A thumb lever at the top of a plane's blade support needs a permanent pivot that never clamps it.
- The lever is 2 mm thick with a 4.7 mm hole, and lies on the floor of a pocket in the cast iron support.
- Under the lever the support is 5.7 mm thick, with a 3.6 mm hole right through. The back is open for tools.
- Above, the pivot stands in the blade's 11.11 mm wide slot. The chipbreaker passes 4.3 mm above the pocket's floor and must not touch it.
- A 50 N thumb push at 67 mm is balanced by the blade at 9 mm on the other side, which loads the pivot sideways with about 420 N.

8,000 a year, fitted once and never removed.

A rivet is the cheapest joint that cannot work loose, but a plain one would pinch the lever as it is set. So this one has a shoulder, 4.5 mm across and 2.2 mm long, that lands on the pocket's floor. The 2 mm lever keeps 0.2 mm of end play as long as the shoulder itself isn't squashed. One flat blow or press stroke would do that, since the finished tail has 21 mm² to the shoulder's 16 mm². So the tail is worked over a little at a time, by orbital riveting or light peening, with the head on an anvil.

The head is 6 mm across, enough to overlap the 4.7 mm hole, and its top is 3.6 mm above the floor, 0.7 mm under the chipbreaker. The 3.5 mm shank passes through the 5.7 mm of iron, and its tail is peened to 5.2 mm across and 0.8 mm high.

At 420 N the shank shears at 420 / 9.6 = 44 MPa. Soft cold-heading steel carries that, and it spreads under the hammer without cracking itself or the casting. The head and shoulder are formed cold from wire.

CAD program (CadQuery, mm):

```python
"""Lateral rivet."""

import cadquery as cq

CHAMFER = 0.4
CROWN_T = 8
LATERAL_Z = -2.3
SHANK_D = 3.5
PEEN_D = 5.2
PEEN_H = 0.8
RIVET_D = 6
RIVET_H = 3.6
SHOULDER_D = 4.5
SHOULDER_H = 2.2
RIVET_SHOULDER = [(SHOULDER_D / 2, 0), (SHOULDER_D / 2, SHOULDER_H)]
RIVET_HEAD = [(RIVET_D / 2, SHOULDER_H), (RIVET_D / 2, RIVET_H - CHAMFER), (RIVET_D / 2 - CHAMFER, RIVET_H), (0, RIVET_H)]


def peened(grip):
    """The (radius, z) corners of a rivet's tail, set under z = -grip."""
    return [(0, -grip - PEEN_H), (PEEN_D / 2 - CHAMFER, -grip - PEEN_H), (PEEN_D / 2, -grip), (SHANK_D / 2, -grip), (SHANK_D / 2, 0)]


outline = peened(CROWN_T + LATERAL_Z) + RIVET_SHOULDER + RIVET_HEAD

result = cq.Workplane("XZ").polyline(outline).close().revolve(360, (0, 0, 0), (0, 1, 0))
```
